A robot's head turns on one double-row bearing, 30 × 42 × 10 mm. Design the piece that holds its outer ring, without play, on the bridge below.

Datum is the bridge's top face, on the turning axis. The bridge is 3.04 mm thick. It has a 38 mm hole on the axis, so the ring rests on its rim, and two 3.4 mm holes 26 mm to left and right.

Four screw heads, 3.8 mm across, stand on the bridge 15 mm to each side, 22 and 35 mm behind the axis. A 33 mm collar turns with the head from 10 mm up. A plate turns above everything, with its underside at 11.96 mm. Two rubber grommets in it hang down to 10.46 mm, and sweep round from 31.8 mm off the axis outward. Cables loop around, so keep within 40 mm of the axis.

A visitor may push the head from any side with 50 N, 170 mm above the bearing. We build two a year.

The push gives 50 × 0.17 = 8.5 N m, which tries to lift one side of the ring. The piece therefore has to clamp the ring as well as surround it.

I mill it from 6061 aluminium in two set-ups. The 42 mm seat, to H7, is 9.96 mm deep for the 10 mm ring. Tightening the screws nips the ring by 0.04 mm between lip and bridge, so no play is left. The depth is cut to the measured ring. The lip opens to 38 mm, which leaves 2.5 mm round the turning collar.

The body is 48 mm across, a 3 mm wall round the seat. That passes the nearest screw heads by 0.7 mm. Two ears carry M3 threads at 26 mm, for screws from below. The ring stands 0.04 mm proud of the body, so a push from front or back tips both on the ring's edge, 21 mm from the line of the screws. Each screw then takes about 8.5 / (2 × 0.021) = 200 N. 

At 11.2 mm high, it clears the turning plate by 0.76 mm. The ears end 31.5 mm from the axis, 0.3 mm inside the grommets' sweep.

CAD program (CadQuery, mm):

```python
"""Pan housing. An oval flange, fitted with its lip upward, which clamps the bearing's outer ring on the neck bridge

Drawn upside down: z = 0 is the face toward the bridge, and the lip is lowest.
"""

import math
import cadquery as cq

lead_in = 0.5
b3806_outside, b3806_width = 42, 10
lip = 1.2
twist_height, ring_nip = b3806_width + lip, 0.04  # the seat is cut so much shallower than the measured ring, which the bridge clamps on the lip
pan_d = 48
pan_ears = 26
pan_ear_d = 11

pan_screws = [(-pan_ears, 0), (pan_ears, 0)]


def bearing_block(outline, height, outside, seat_depth):
    """A housing under z = 0, with the bearings' seat, its lead-in, and the lip that they stop on."""
    r = outside / 2
    seat = (
        cq.Workplane("XZ")
        .polyline([(0, 0), (0, -height), (r - 2, -height), (r - 2, -seat_depth), (r, -seat_depth), (r, -lead_in), (r + lead_in, 0)])
        .close()
        .revolve(360, (0, 0, 0), (0, 1, 0))
    )
    return outline.extrude(-height).cut(seat)


lean = math.acos((pan_d - pan_ear_d) / 2 / pan_ears)
flank = [(x + d / 2 * math.cos(lean), d / 2 * math.sin(lean)) for x, d in ((pan_ears, pan_ear_d), (0, pan_d))]
(x, y), (u, v) = flank
outline = (
    cq.Workplane("XY")
    .moveTo(x, -y)
    .threePointArc((pan_ears + pan_ear_d / 2, 0), (x, y))
    .lineTo(u, v)
    .threePointArc((0, pan_d / 2), (-u, v))
    .lineTo(-x, y)
    .threePointArc((-pan_ears - pan_ear_d / 2, 0), (-x, -y))
    .lineTo(-u, -v)
    .threePointArc((0, -pan_d / 2), (u, -v))
    .close()
)

screw_holes = cq.Workplane("XY").pushPoints(pan_screws).circle(3 / 2).extrude(-twist_height)

result = bearing_block(outline, twist_height, b3806_outside, b3806_width - ring_nip).cut(screw_holes)
```
